- Carries a mower's edge trimmer beside its left flank.
- Datum: machine's middle on the lawn; x left, y rearward, z up, in mm.
- Chassis posts for 4.2 screws end at z 114: (196, -95), (196, 25), (170, -35).
- A motor 42 across passes through at (256, -30). Its bowl hangs below on four 3.5 screws at radius 36, at 75°, 140°, 220° and 275° from x.
- The housing above stands on z 114; its screw bosses end at (240, -84, 154) and (255, 52, 186). A side cover's foot reaches out to x 298, from y -66 to 69. The housing's moulding gate leaves a stub under its foot at (294, 24).
- A brush hangs from (243, -104), (277, 28) and (272, 74); behind y 98 it must come down to the lawn.
- Keep clear: wheel, out to x 224 from y 78; bumper arm, out to x 220, back to y -118 when it is pushed in.
- An 8 mm screw head at (194, -70) needs a driver from below.
- 1 kg, doubled by jerks. Wet; 40,000 yearly.

Twice 1 kg is 20 N, hanging 60 mm outside the outer posts. With the third post 26 mm further in, that one is pressed with 20 × 60 / 26 = 46 N and the outer pair carries 66 N. Glass-filled nylon, 3 mm thick, does that with three short ribs on the arm.

The deck is one moulded plate at z 111 to 114. Behind y 98 it bends down on a 45 mm radius to z 69, so the brush can follow it to the lawn. Its inner edge steps round the bumper's arm and the wheel.

The housing's bosses end high above the plate, so two hollow towers, 13.5 mm across, rise to meet them; their screws go in from below. Bowl and brush get bosses 10 mm high on the upper side, which leave the underside flat.

The motor has 1 mm of room in its 44 mm hole. A notched rail stands before the cover's foot, and a 9 mm hole lets the driver through.

The model, in FreeCAD:

```python
"""Trimmer deck."""

import math
import FreeCAD as App
import Part
from FreeCAD import Vector

SPINDLE = (256, -30)
SIDES = (1, -1)
WALL = 3
VESTIGE = 0.7  # the depth of a pocket under a neighbour's gate
ROOT_R = 0.8  # at the roots of towers, bosses and ribs
SCREWS = {2.9: (3.3, 2.1, 6.5), 3.5: (4, 2.55, 7.5), 4.2: (4.7, 3.05, 9)}  # thread-forming screw: clearance, pilot at its end, boss
SHELL_SCREWS = [(s * x, y) for x, y in ((186, -198), (194, -70), (196, 48)) for s in SIDES]
POST_Z = 114
TRIMMER_POSTS = [(196, -95), (196, 25), (170, -35)]
ACCESS_D = 9
POD_CLIP = (298.6, 12, 302, 72)
POD_TOWERS = [(240, -84, 154), (255, 52, 186)]
POD_GATE = (294, 24)  # under the housing's foot
DECK_EDGE = [(252, -128), (270, -100), (287, -65), (297, -10), (299, 40), (297, 92), (286, 128), (272, 150)]
DROOP_Y, DROOP_R, DROOP_LOW = 98, 45, 69
HEM_Z = 76  # the droop is straight below this
BOWL_SCREW_R = 36
BOWL_TURNS = (75, 140, 220, 275)
BRUSH_SCREWS = [(243, -104), (277, 28), (272, 74)]


def polar(r, angle, about=(0, 0)):
    return about[0] + r * math.cos(math.radians(angle)), about[1] + r * math.sin(math.radians(angle))


def rect(x0, y0, x1, y1):
    return [(x0, y0), (x1, y0), (x1, y1), (x0, y1)]


def centred(w, h, x=0, y=0):
    return rect(x - w / 2, y - h / 2, x + w / 2, y + h / 2)


def grown(points, by):
    """The outline, counter-clockwise, moved outward."""
    points = [Vector(x, y, 0) for x, y in points]
    out = []
    for k, p in enumerate(points):
        a = (p - points[k - 1]).normalize().cross(Vector(0, 0, 1))
        b = (points[(k + 1) % len(points)] - p).normalize().cross(Vector(0, 0, 1))
        q = p + (a + b) * (by / (1 + a.dot(b)))
        out.append((q.x, q.y))
    return out


def outline(points, z, r=0, inside_r=0):
    """The closed wire at height z; its outside corners have radius r, its inside corners inside_r."""
    points = [Vector(x, y, z) for x, y in points]
    corners = []
    for k, p in enumerate(points):
        a = (points[k - 1] - p).normalize()
        b = (points[(k + 1) % len(points)] - p).normalize()
        size = r if b.cross(a).z > 0 else inside_r
        if size:
            half = a.getAngle(b) / 2
            middle = (a + b).normalize()
            reach = size / math.tan(half)
            corners.append((p + a * reach, p + middle * (size / math.sin(half) - size), p + b * reach))
        else:
            corners.append((p,))
    edges = []
    for k, corner in enumerate(corners):
        if len(corner) == 3:
            edges.append(Part.Arc(*corner).toShape())
        edges.append(Part.LineSegment(corner[-1], corners[(k + 1) % len(corners)][0]).toShape())
    return Part.Wire(edges)


def prism(points, z0, z1, r=0, draft=1.0):
    """The outline at z0 with corners of radius r, drawn to z1; it narrows on the way by the draft, or widens if that is negative."""
    grow = -abs(z1 - z0) * math.tan(math.radians(draft))
    return Part.makeLoft([outline(points, z0, r), outline(grown(points, grow), z1, r + grow if r else 0)], True, True)


def peg(x, y, root, tip, d, draft=0.7):
    """A boss or a core pin along z: d across at its tip, wider toward its root."""
    height = abs(tip - root)
    base, way = Vector(x, y, root), Vector(0, 0, tip - root)
    if not draft:
        return Part.makeCylinder(d / 2, height, base, way)
    return Part.makeCone(d / 2 + height * math.tan(math.radians(draft)), d / 2, height, base, way)


def rod(x, y, z0, z1, d):
    return peg(x, y, z0, z1, d, 0)


def boss(x, y, root, tip, screw):
    return peg(x, y, root, tip, SCREWS[screw][2])


def pilot(x, y, mouth, end, screw):
    """A long one ends narrower, so that its mouth still grips the thread."""
    return peg(x, y, mouth, end, min(SCREWS[screw][1], 0.84 * screw - 2 * abs(end - mouth) * math.tan(math.radians(0.6))), 0.6)


def clear(x, y, z0, z1, screw):
    return peg(x, y, z0, z1, SCREWS[screw][0], 0.6 if abs(z1 - z0) > 5 else 0)


def rib(a, b, root, tip, t=1.8, draft=0.6):
    """A rib from a to b, t thick at its tip."""
    a, b = Vector(*a), Vector(*b)
    side = (b - a).normalize().cross(Vector(0, 0, t / 2))
    return prism([(p.x, p.y) for p in (a + side, b + side, b - side, a - side)], tip, root, draft=-draft)


def under_droop(depth, low=40):
    """All that lies more than depth under the trimmer deck's top."""
    r, centre = DROOP_R - depth, (DROOP_Y, POST_Z - DROOP_R)
    end = polar(r, 10, centre)
    start = Vector(120, DROOP_Y, POST_Z - depth)
    middle = Vector(120, *polar(r, 50, centre))
    arc = Part.Arc(start, middle, Vector(120, *end)).toShape()
    lines = Part.makePolygon([
        Vector(120, *end),
        Vector(120, end[0] + (end[1] - low) * math.tan(math.radians(10)), low),
        Vector(120, -180, low),
        Vector(120, -180, POST_Z - depth),
        start,
    ])
    return Part.Face(Part.Wire([arc] + lines.Edges)).extrude(Vector(230, 0, 0))


DECK_OUTLINE = [(223, -128), *DECK_EDGE, (241, 150), (230, 92), (230, 56), (218, 40), (186, 36), (160, -35), (186, -106), (220, -108)]
BOWL_SCREWS = [polar(BOWL_SCREW_R, a, SPINDLE) for a in BOWL_TURNS]

# The sides have 1 degree of draft; the inside corners of the outline open upward as cones
slope = math.tan(math.radians(1))
hem_outline = grown(DECK_OUTLINE, (POST_Z + 1 - HEM_Z) * slope)
deck = Part.makeLoft([
    outline(hem_outline, HEM_Z, inside_r=(HEM_Z - DROOP_LOW) * slope),
    outline(DECK_OUTLINE, POST_Z + 1, inside_r=(POST_Z + 1 - DROOP_LOW) * slope),
], True, True)
hem = prism(hem_outline, HEM_Z, DROOP_LOW, draft=-1)
deck, hem = [s.common(under_droop(0)).cut(under_droop(WALL, 30)) for s in (deck, hem)]
part = deck.fuse(hem).removeSplitter()

# A notched rail stands before the cover's foot
x0, y0, x1, y1 = POD_CLIP
foot = Part.makeBox(x1 - x0 + 3, y1 - y0, WALL, Vector(x0 - 3, y0, POST_Z - WALL))
rail = prism(rect(x0, y0, x1, y1), POST_Z, POST_Z + 5)
part = part.multiFuse([foot, rail]).removeSplitter()
part = part.cut([prism(centred(6, 12, x0 + 2, y), POST_Z + 1.5, POST_Z + 6, draft=-1) for y in (y0 + 14, y1 - 14)])

# Towers for the housing, bosses for bowl and brush, ribs on the arm
raised = [peg(x, y, POST_Z, z, 13.5) for x, y, z in POD_TOWERS]
raised += [boss(x, y, POST_Z, POST_Z + 10, 3.5) for x, y in (*BOWL_SCREWS, *BRUSH_SCREWS)]
raised += [rib((182, y), (216, y), POST_Z, POST_Z + 8, 2) for y in (-50, -20, 5)]
part = part.multiFuse(raised).removeSplitter().Solids[0]

# Their roots are the inner wires of the deck's top
top = max((f for f in part.Faces if abs(f.CenterOfMass.z - POST_Z) < 0.001), key=lambda f: f.Area)
roots = [e for w in top.Wires if not w.isSame(top.OuterWire) for e in w.Edges]
part = part.makeFillet(ROOT_R, roots)

part = part.cut([peg(x, y, POST_Z - WALL, z - WALL, 8.5) for x, y, z in POD_TOWERS])
part = part.cut([clear(x, y, z - WALL, z, 3.5) for x, y, z in POD_TOWERS])
part = part.cut([pilot(x, y, POST_Z - WALL, POST_Z + 10, 3.5) for x, y in (*BOWL_SCREWS, *BRUSH_SCREWS)])
part = part.cut([rod(*SPINDLE, POST_Z - WALL, POST_Z, 44), *[clear(x, y, POST_Z - WALL, POST_Z, 4.2) for x, y in TRIMMER_POSTS]])
part = part.cut(prism(centred(5, 7, *POD_GATE), POST_Z - VESTIGE, POST_Z, 1.5, -3))  # clears the housing's gate
part = part.cut(rod(*SHELL_SCREWS[2], POST_Z - WALL, POST_Z, ACCESS_D))  # a driver reaches the shell's screw

result = part
Part.show(result)
```
